- Fixes the standing end of a hanging energy chain to the front of a gantry carriage.
- Datum: the lower left of four M8 threads in the carriage's front plate. The others complete a rectangle 130 mm wide and 85 mm high.
- The front plate ends 195 mm to the right of the datum.
- A flat steel arm, 12 mm thick and 125 mm high, stands out at a right angle. Its left face is 225 mm to the right of the datum and the chain hangs 88 mm in front of this piece.
- Load: chain and lines, 100 N down, and 60 N sideways when the carriage brakes.
- Sixteen a year; coolant mist.

The chain has to hang across the right edge of the front plate, with its back to the arm, so this plate works as a short outrigger: the arm stands 95 mm past the last screws and 30 mm past the plate behind it.

One flat piece of S235, 257 x 125 x 12 mm, is laser-cut, drilled 9 mm for M8 and welded to the arm. Its right edge finishes level with the arm's outer face at 237 mm. Its height equals the arm's, so the seam runs the full 125 mm.

The loads are small. Braking bends the plate with 60 N x 88 mm = 5.3 Nm, or 2 MPa in a 125 x 12 mm section. The 12 mm is there to match the arm, so both sides of the seam take heat alike and the right angle is easier to hold. The holes keep 20 mm from the left, upper and lower edges.

CAD program (OpenSCAD, mm):

```openscad
// Bracket base, seen from the front: x to the right, y up. The datum thread is at (-40, 215); z = 0 lies on the carriage's front plate.

$fn = 96;

RIB = 12;
CLEAR_8 = 9;
CHAIN_R = 150;
CHAIN_H = 54;
CHAIN_SOLE = 8;
CHAIN_OUT = CHAIN_R + CHAIN_H / 2 + CHAIN_SOLE;
BRACKET_BASE = [[-60, CHAIN_OUT + RIB], [195, 320]];
BRACKET_BOLTS = grid([-40, 90], [215, 300]);

eps = 0.1;

function grid(xs, ys) = [for (x = xs, y = ys) [x, y]];

module oblong(xs, ys) {
    translate([xs[0], ys[0]])
        square([xs[1] - xs[0], ys[1] - ys[0]]);
}

// Plain holes, through a plate that stands on z = 0.
module drill(spots, diameter, depth) {
    for (p = spots)
        translate([p[0], p[1], -eps])
            cylinder(d = diameter, h = depth + 2 * eps);
}

module bracket_base() {
    difference() {
        linear_extrude(RIB)
            oblong(BRACKET_BASE[0], BRACKET_BASE[1]);
        drill(BRACKET_BOLTS, CLEAR_8, RIB);
    }
}

bracket_base();
```
